- Job: holds a strip of collagen gel, at least 0.5 x 2 mm, in a tissue chip, with a separate medium stream along each long side.
- Datum: strip's centre, top face; X along the strip.
- Below: glass slide, y ±12.5 mm. Viewed through it; height limit 1 mm.
- Above: 12 µm polyester film as roof, with 2.4 mm holes at the ports; rear edges flush at y = 10.
- Over the film: silicone block, 27.4 x 19.4 mm, centred, fully supported. Its 1 mm ports: gel (±6.8, 4.5); streams (±2.7, 4.5) and (±2.7, -4.5). Its 0.3 mm channel on y = 0 must stay over the gel.
- Its 0.5 mm dots at (±12.4, -8.4) are aligned here by eye, within 0.1 mm.
- Liquid gel at 15 mbar must stay out of the streams: surface tension 0.07 N/m, contact angle 120° on water-repellent walls.
- Water at 1.5 bar; ethanol; no glue.
- 1,000 a year.

Silicone is clear, and after plasma treatment it bonds to glass and to the block without glue. To bond to it as well, the polyester film first needs an aminosilane coat. Plasma also makes the walls wettable, so the bonded stack is baked and rests two days, until they repel water again, before any gel goes in. The layer is cast grooves down on a master, so every groove is 0.2 mm deep with no undercut. At 0.7 mm thick, it keeps 0.5 mm under them.

The gel lane is 0.6 mm wide, which leaves 0.15 mm on each side of the channel above, more than the alignment error. Three posts a side form four gaps that narrow to 0.07 mm. There the gel holds 2 x 0.07 / 0.00007 = 2,000 Pa, or 20 mbar, against 15. The posts' 60° corners and the 120° contact angle add up to 180°, so the front can stand flat.

Pads of 2 mm leave 0.5 mm round each port. Rings of 0.7 mm bore leave 0.1 mm, the allowed error, round each dot. The 28 x 20 mm outline leaves 0.3 mm round the block. The posts' bond at 1.5 bar needs testing.

CAD program (build123d, mm):

```python
"""Lower layer. Grooves face up; the membrane is their roof. Z = 0 is the underside; the brief's datum is at Z = 0.7."""

from math import radians, tan
from build123d import *

BLOCK_L, BLOCK_W = 28, 20
LOWER_T = 0.7
PAD_D = 2
GEL_PORT_X = 6.8
DRAIN_PORT_X = 2.7
ROW_Y = 4.5
CHANNEL_W = 0.3
CHANNEL_H = 0.2  # depth
BEND_R = 0.3
STEP_Y, STEP_CORNER, FEED_X = 1.4, 0.8, 2.5  # the gel feed's step, and where it meets the axis
LANE_W = 0.6
GAPS, GAP_W = 4, 0.07
POST_PITCH, POST_W, POST_ANGLE = 0.6, 0.25, 60
MARK_X, MARK_Y = 12.4, -8.4
DOT_D, MARK_PLAY = 0.5, 0.1
CHAMBER_L = GAPS * POST_PITCH
GAP_MOUTH = GAP_W + 2 * POST_W / tan(radians(POST_ANGLE))
LANE_TAPER = (LANE_W - CHANNEL_W) / 2
DRAIN_Y = LANE_W / 2 + POST_W + CHANNEL_W / 2
RING_BORE = DOT_D + 2 * MARK_PLAY
GEL_PORTS = [(-GEL_PORT_X, ROW_Y), (GEL_PORT_X, ROW_Y)]
REAR_PORTS = [(-DRAIN_PORT_X, ROW_Y), (DRAIN_PORT_X, ROW_Y)]
FRONT_PORTS = [(x, -y) for x, y in REAR_PORTS]
LOWER_PORTS = GEL_PORTS + REAR_PORTS + FRONT_PORTS
MARKS = [(-MARK_X, MARK_Y), (MARK_X, MARK_Y)]
GEL_FEED = [GEL_PORTS[1], (GEL_PORT_X, STEP_Y + STEP_CORNER), (GEL_PORT_X - STEP_CORNER, STEP_Y),
            (FEED_X + STEP_Y, STEP_Y), (FEED_X, 0)]
DRAIN = [REAR_PORTS[1], (DRAIN_PORT_X, DRAIN_Y + DRAIN_PORT_X - CHAMBER_L / 2), (CHAMBER_L / 2, DRAIN_Y)]


def channel(half):
    """A channel from port to port, along the right half's centre line and its mirror image."""
    with BuildSketch() as plan:
        with BuildLine():
            FilletPolyline(*half, *[(-x, y) for x, y in reversed(half)], radius=BEND_R)
        trace(line_width=CHANNEL_W)
    return plan.sketch


def lower_network():
    """Gel lane, gaps between the posts, both drains, gel feed and the pads under the ports."""
    with BuildSketch() as plan:
        Rectangle(CHAMBER_L + 2 * LANE_TAPER, LANE_W)
        chamfer(plan.vertices(), LANE_TAPER)
        with Locations((0, (LANE_W + POST_W) / 2)), GridLocations(POST_PITCH, 0, GAPS, 1):
            Trapezoid(GAP_MOUTH, POST_W, POST_ANGLE)
        add(channel(DRAIN))
        mirror(about=Plane.XZ)
        add(channel(GEL_FEED))
        with Locations(LOWER_PORTS):
            Circle(PAD_D / 2)
    return plan.sketch


with BuildPart() as layer:
    with BuildSketch():
        Rectangle(BLOCK_L, BLOCK_W)
    extrude(amount=LOWER_T)
    with BuildSketch(Plane.XY.offset(LOWER_T)):
        add(lower_network())
        with Locations(MARKS):
            Circle(RING_BORE / 2 + CHANNEL_W)
            Circle(RING_BORE / 2, mode=Mode.SUBTRACT)
    extrude(amount=-CHANNEL_H, mode=Mode.SUBTRACT)

result = layer.part
```
